- Joins a bought joystick's lever to the thumb piece, and covers the hole in the controller's face round it.
- Datum: the centre that the lever tilts about, 25° each way; z along the lever.
- Lever: a plain 2.4 mm pin, ending at z 9.4.
- Joystick body: top at z 2, corners 8.4 mm from the axis. It stands on a circuit board, whose top is at z -5.
- Face: round opening, 9 mm in radius, its lip between z 6.0 and 6.5.
- Thumb piece: rests at z 14, glued over a pin in a bore 2.86 mm wide and 2.25 deep.
- Worked by thumb, all day long. Keep dust out.
- 400,000 a year.

A cover that tilts inside a fixed hole keeps an even gap only if it is a sphere about the tilt centre. The lip's nearest edge is 10.8 mm from that centre, so the dome gets a radius of 10.4 mm and runs with 0.4 mm to spare. It is an ABS moulding, 1 mm thick, parted at its rim.

Inside, a 4.6 mm boss presses onto the lever over 3.8 mm of its length, with 0.04 mm of grip. Above, a 4.4 mm stem rises to the thumb piece and ends in a 2.8 mm pin for the glue. The stem is cored out, so that it doesn't sink.

The rim lies 84° from the axis, and passes outside the joystick's body. A rim at 76° would come up to 51° on one side at the full 25°, while the lip lies at about 54°. A slit of about 0.9 mm would open there, so dust would be kept out only up to about 20° of tilt. From 84° the rim comes up to 59° at full tilt, still behind the lip, whose lower edge lies at about 56°, and the gap stays at 0.4 mm. On the other side the rim sinks to z -3.4, where it passes 0.5 mm outside the joystick's body and 1.6 mm above the board.

CAD program (CadQuery, mm):

```python
"""Stick dome."""

from math import cos, radians, tan
import cadquery as cq

draft = 1.0
grip = 0.04
dome_r = 10.4


def lean(height, angle=draft):
    return abs(height) * tan(radians(angle))


def turned(*profile):
    """A profile of (radius, z), revolved about Z."""
    return cq.Workplane("XZ").polyline(profile).close().revolve(360, (0, 0, 0), (0, 1, 0))


def post(d, z0, z1, angle=draft):
    """A boss or a hole that has its diameter at z0 and narrows toward z1."""
    return turned((0, z0), (d / 2, z0), (d / 2 - lean(z1 - z0, angle), z1), (0, z1))


def seat(d, z0, z1, lead=0.3):
    """A straight bore that opens at z0 with a lead-in."""
    way = 1 if z1 > z0 else -1
    return turned((0, z0), (d / 2 + lead * 0.6, z0), (d / 2, z0 + way * lead), (d / 2, z1), (0, z1))


def pin(d, z0, z1, lead=0.2):
    """A straight pin that stands at z0 and is chamfered at z1."""
    way = 1 if z1 > z0 else -1
    return turned((0, z0), (d / 2, z0), (d / 2, z1 - way * lead), (d / 2 - lead * 0.6, z1), (0, z1))


rim_z = dome_r * cos(radians(84))  # the rim stays behind the face's lip at full tilt

dome = (
    cq.Workplane("XY")
    .sphere(dome_r)
    .cut(cq.Workplane("XY").sphere(dome_r - 1))
    .cut(cq.Workplane("XY", origin=(0, 0, rim_z)).rect(4 * dome_r, 4 * dome_r).extrude(-2 * dome_r))
    .union(post(4.6, dome_r - 0.6, 5.6))
    .union(post(4.4, dome_r - 0.6, 14))
    .union(pin(2.8, 14, 16.2))
    .cut(seat(2.4 - grip, 5.6, dome_r - 1))
    .cut(post(2, dome_r - 1, 13))
)

result = dome
```
